A generator's fuel tank weighs 36 kg full and rests on two beams. Design the beam, which spans two frame rails.

Datum: the middle of the span, y along the beam, z = 0 at the underside of the rails' upper lips. The rails' webs have their inner faces at y = ±341.5, and the lips reach inward to y = ±313.

Two M6 tank bolts come from above at x = 0, y = ±264. Each clamps a 20 mm rubber pad whose underside is at z = 0. Once the tank is in, no spanner gets underneath.

The tank's side wall hangs at x = -14, and the frame's posts begin at x = +22.5. Bumps triple the weight, which gives 265 N down at each bolt. It lives outdoors and gets splashed with petrol. We need 6,000 a year.

The load comes down 49 mm inside the lip's edge, so each end sees 265 × 49 = 13 N·m. A flat strip 30 × 2 mm has a section modulus of 20 mm³ and would reach 650 MPa. Folding a leg down makes it an angle, 30 wide and 25 deep, with about 315 mm³ across the bolt hole: 41 MPa if it bent straight down. An angle also bends sideways, which makes that about 50 MPa. The bolts pull 18 mm beside the middle of the leg, too, and twist each end with 265 × 18 = 4.8 N·m. Across the hole the torsion constant is about 118 mm⁴, so the 2 mm sheet sees 4,770 × 2 / 118 = 81 MPa of shear. Together that is √(50² + 3 × 81²) = 149 MPa, against 235 for S235, so the angle holds.

The leg hangs on the outboard side, away from the tank. The flat top reaches 11 mm inboard of the bolts, so it clears the tank's wall and still carries the whole pad.

The beam is 670 mm long. Each end lies 22 mm under its lip, where it is welded, and stops 6.5 mm short of the web. The 8.7 mm holes take M6 clinch nuts pressed in from below, so the bolts need no second spanner. It is laser cut, folded once and powder coated with the frame.

The model, in OpenSCAD:

```openscad
// Tank bearer.

$fn = 96;

RAIL_Y = 343;
BRACKET_T = 2;
CLINCH_HOLE = 8.7;
TANK_BOLTS = [516, 528];

eps = 0.1;

// Points of a quarter bend about c, from angle a0 to angle a1.
function bend(c, r, a0, a1, n = $fn / 4) =
    [for (i = [0:n]) let (a = a0 + (a1 - a0) * i / n) c + r * [cos(a), sin(a)]];

// Sheet bent with an inside radius of one thickness.
module profile() {
    c = [19 - 2 * BRACKET_T, -2 * BRACKET_T];
    polygon(concat(
        [[-11, 0]],
        bend(c, 2 * BRACKET_T, 90, 0),
        [[19, -25], [19 - BRACKET_T, -25]],
        bend(c, BRACKET_T, 0, 90),
        [[-11, -BRACKET_T]]
    ));
}

difference() {
    rotate([90, 0, 0])
        linear_extrude(2 * RAIL_Y - 16, center = true)
            profile();

    for (y = [-TANK_BOLTS[1] / 2, TANK_BOLTS[1] / 2])
        translate([0, y, -BRACKET_T - eps])
            cylinder(d = CLINCH_HOLE, h = BRACKET_T + 2 * eps);
}
```
